- Axle for one planet roller in a powered elbow's first gear stage; it also stops the roller from wandering along its axis.
- Datum: the carrier's face, z = 0, planet side positive.
- Carrier: 2.48 mm hole, 2.6 mm deep.
- Roller: 3.5 mm wide, from z = 0.2 to 3.7, with a 5 mm bore. A phosphor bronze bush in it has a 3.1 mm bore and runs from z = 0.2 to 3.2.
- A spinning rotor face stands at z = 3.9 and must not be touched.
- Side load 8 N at peak; the roller turns at up to 7,000 rpm on the pin, in grease.
- Quantity: 180 a year.

The roller has to be kept off the rotor, yet only 0.2 mm is free beyond it. So the pin's head goes inside the roller: 4.6 mm across in the 5 mm bore, 0.4 mm thick, and flush with the roller's face at z = 3.7. It faces the end of the bush with 0.1 mm to spare.

Below it runs a 3 mm journal, with 0.1 mm of play in the bush. The stub steps down to 2.5 mm, so the shoulder sets the depth when it is pressed into the carrier. It is 2.5 mm long and stays inside the 2.6 mm plate.

Strength isn't in question: 8 N at 1.7 mm above the carrier bends the stub with 9 MPa. I choose 42CrMo4 for a journal that wears less than the bush. All the diameters are turned in one chucking.

The part in CadQuery (millimetres):

```python
"""Planet pin. Its head keeps the planet off the rotor. The carrier's face, the brief's z = 0, lies at z = 7 here."""

import cadquery as cq

CARRIER_START = 4.4
CARRIER_END = 7
PLANET_START = 7.2
PLANET_WIDTH = 3.5
PLANET_PIN = 3
PLANET_STUB, PLANET_HEAD_D, PLANET_HEAD = 2.5, 4.6, 0.4

PLANET_NECK = PLANET_WIDTH - PLANET_HEAD

result = (
    cq.Workplane("XY", origin=(0, 0, CARRIER_START + 0.1))
    .circle(PLANET_STUB / 2)
    .extrude(CARRIER_END - CARRIER_START - 0.1)
    .faces("<Z")
    .chamfer(0.2)
    .faces(">Z")
    .workplane()
    .circle(PLANET_PIN / 2)
    .extrude(PLANET_START + PLANET_NECK - CARRIER_END)
    .faces(">Z")
    .workplane()
    .circle(PLANET_HEAD_D / 2)
    .extrude(PLANET_HEAD)
)
```
